We need 8,000 a year of the left front landing leg of a 2 kg quadcopter, which also closes the underside of the motor seat above it against rain and houses a radio antenna. Taking the motor's axis at the seat's underside as datum, with x outward along the arm and y toward the tail, the seat is 30.1 mm across and has bosses for 1.7 mm thread-forming screws on an 11.3 mm radius at 78°, 186° and 268° from x; a rubber pad is glued on where the leg ends, at x −10, y 6.8 mm and 72 mm down. The antenna is a strip of 62 x 6 x 1 mm that must stand upright with its lead going up into the seat, and a bad landing puts the aircraft's whole 20 N on this foot with about 10 N sideways.

An antenna inside rules out metal or carbon, so the leg is a hollow moulding in PC-ABS, which lets radio through and is tough in a knock.

Its 2.2 mm flange covers the seat. The three screw heads are let in, with 1.2 mm of plastic under each. From there a teardrop section with a 1.3 mm wall narrows all the way to the foot, so one core can draw out through the flange; the same opening takes the antenna and its lead.

The sideways load and the leg's lean give about 1 N·m under the flange. On a section modulus of roughly 260 mm³ that is about 4 MPa. A flare spreads the load into the flange.

The bottom 3.4 mm is solid. It gives the pad a full face to stick to, and a slot 2 mm deep in it holds the antenna's lower end. A 0.2 mm deep stripe runs along the outside.

The part in FreeCAD (millimetres):

```python
"""Front leg left. The origin is on the motor's axis, 14 mm above the seat's underside, with z upward."""

import math
import FreeCAD as App
import Part
from FreeCAD import Vector

SMALL_CLEAR_D = 1.9
TUBE_WALL = 1.3
SEAT_D = 30.4
SEAT_H = 14
LEG_SCREW_R = 11.3
LEG_SCREWS = (78, 186, 268)
LEG_FLANGE_T = 2.2
LEG_TOP = Vector(3.6, -0.6, -SEAT_H - LEG_FLANGE_T)
LEG_TOP_SIZE = (20, 17)
LEG_FOOT = Vector(-10, 6.8, -86)
LEG_TURN = 150
FOOT_SIZE = (12, 11)
LEG_STRIPE = (4.4, 50)
ANTENNA, ANTENNA_SOCKET = (6, 1), 2

X, Z = Vector(1, 0, 0), Vector(0, 0, 1)


def outline(points):
    """A closed outline through (u, v) or (u, v, corner radius)."""
    corners = []
    for k, (u, v, *radius) in enumerate(points):
        here = Vector(u, v, 0)
        if radius and radius[0]:
            a, b = ((Vector(p[0], p[1], 0) - here).normalize() for p in (points[k - 1], points[(k + 1) % len(points)]))
            half = math.acos(a.dot(b)) / 2
            reach = radius[0] / math.tan(half)
            middle = here + (a + b).normalize() * (radius[0] * (1 / math.sin(half) - 1))
            corners.append((here + a * reach, middle, here + b * reach))
        else:
            corners.append((here,))
    edges = []
    for corner, following in zip(corners, corners[1:] + corners[:1]):
        if len(corner) > 1:
            edges.append(Part.Arc(*corner).toShape())
        if (corner[-1] - following[0]).Length > 1e-5:
            edges.append(Part.LineSegment(corner[-1], following[0]).toShape())
    return Part.Wire(edges)


def inset(points, by):
    """The outline moved inward all round."""
    turn = math.copysign(1, sum(a[0] * b[1] - b[0] * a[1] for a, b in zip(points, [*points[1:], points[0]])))
    moved = []
    for k, (u, v, *radius) in enumerate(points):
        here = Vector(u, v, 0)
        before, after = points[k - 1], points[(k + 1) % len(points)]
        a = (here - Vector(before[0], before[1], 0)).normalize()
        b = (Vector(after[0], after[1], 0) - here).normalize()
        shift = Vector(-a.y - b.y, a.x + b.x, 0) * (turn * by / (1 + a.dot(b)))
        if radius and radius[0]:
            radius = [max(radius[0] - by * turn * math.copysign(1, a.cross(b).z), 0.2)]
        moved.append((u + shift.x, v + shift.y, *radius))
    return moved


def rect(w, l, r=0, at=(0, 0)):
    return [(at[0] + a * w / 2, at[1] + b * l / 2, r) for a, b in ((1, -1), (1, 1), (-1, 1), (-1, -1))]


def polar(r, angle):
    return r * math.cos(math.radians(angle)), r * math.sin(math.radians(angle))


def leg_lean():
    """The leg's axis, from the foot upward."""
    return (LEG_TOP - LEG_FOOT).normalize()


def teardrop(l, w):
    return [(l * 0.72, 0, w * 0.3), (-l * 0.1, w * 0.56, w * 0.5), (-l * 0.5, w * 0.3, w * 0.3), (-l * 0.5, -w * 0.3, w * 0.3), (-l * 0.1, -w * 0.56, w * 0.5)]


def leg_section(at, size, wall):
    """The leg's level outline at a point of its axis."""
    wire = outline(inset(teardrop(*size), wall))
    wire.Placement = App.Placement(at, App.Rotation(Z, LEG_TURN))
    return wire


def leg_body(wall, floor=0.0):
    way = leg_lean()
    ends = [(LEG_TOP + way * (4 if wall > 1 else 1), LEG_TOP_SIZE), (LEG_FOOT + way * floor, FOOT_SIZE)]
    return Part.makeLoft([leg_section(at, size, wall) for at, size in ends], True, True)


def leg_flare():
    """Blends the leg into its flange."""
    way = leg_lean()
    levels = ((-0.3, 1.5), (0.7, 0.55), (2, 0.05), (4, -0.6))
    return Part.makeLoft([leg_section(LEG_TOP - way * down, LEG_TOP_SIZE, -more) for down, more in levels], True, True)


def leg_plane():
    """At the foot, square to the leg; y looks outward."""
    way = leg_lean()
    x_dir = way.cross(Z).normalize()
    return App.Placement(LEG_FOOT, App.Rotation(x_dir, way.cross(x_dir), way, "ZXY"))


def leg_moulding():
    r = SEAT_D / 2 - 0.15
    profile = Part.Face(outline([(0, -SEAT_H), (r, -SEAT_H), (r - 0.6, -SEAT_H - LEG_FLANGE_T, 0.8), (0, -SEAT_H - LEG_FLANGE_T)]))
    flange = profile.rotated(Vector(0, 0, 0), X, 90).revolve(Vector(0, 0, 0), Z, 360)

    # The flare stays within the flange
    flare_r, flare_h = r - 0.95, 30 - SEAT_H - 1
    limit = Part.makeCone(flare_r, flare_r - flare_h * math.tan(math.radians(12)), flare_h, Vector(0, 0, -SEAT_H - 1), Vector(0, 0, -1))
    piece = flange.multiFuse([leg_body(0), leg_flare().common(limit)]).removeSplitter()

    # Hollow, and room for the screw heads
    head_h = LEG_FLANGE_T + 0.4
    head_r = 3.5 / 2
    tools = [leg_body(TUBE_WALL, 3.4)]
    for angle in LEG_SCREWS:
        x, y = polar(LEG_SCREW_R, angle)
        tools.append(Part.makeCone(head_r + head_h * math.tan(math.radians(14)), head_r, head_h, Vector(x, y, -SEAT_H - LEG_FLANGE_T - 1.6)))
    piece = piece.cut(tools)

    # Antenna socket
    w, l = ANTENNA[0] + 0.1, ANTENNA[1] + 0.1
    z0 = 3.4 - ANTENNA_SOCKET
    socket = Part.makeBox(w, l, 5 - z0, Vector(-w / 2, -l / 2, z0))
    socket.Placement = leg_plane()
    piece = piece.cut(socket)

    # Stripe
    stripe = Part.Face(outline(rect(*LEG_STRIPE, 1, (0, 37)))).extrude(Vector(0, 0, -14))
    stripe.Placement = leg_plane() * App.Placement(Vector(0, 0, 0), App.Rotation(Z, 30) * App.Rotation(X, 90))
    return piece.cut(stripe.cut(leg_body(0.2)))


piece = leg_moulding()
holes = []
for angle in LEG_SCREWS:
    x, y = polar(LEG_SCREW_R, angle)
    holes.append(Part.makeCylinder(SMALL_CLEAR_D / 2, LEG_FLANGE_T + 0.6, Vector(x, y, -SEAT_H + 0.5), Vector(0, 0, -1)))

result = piece.cut(holes).removeSplitter()
Part.show(result)
```
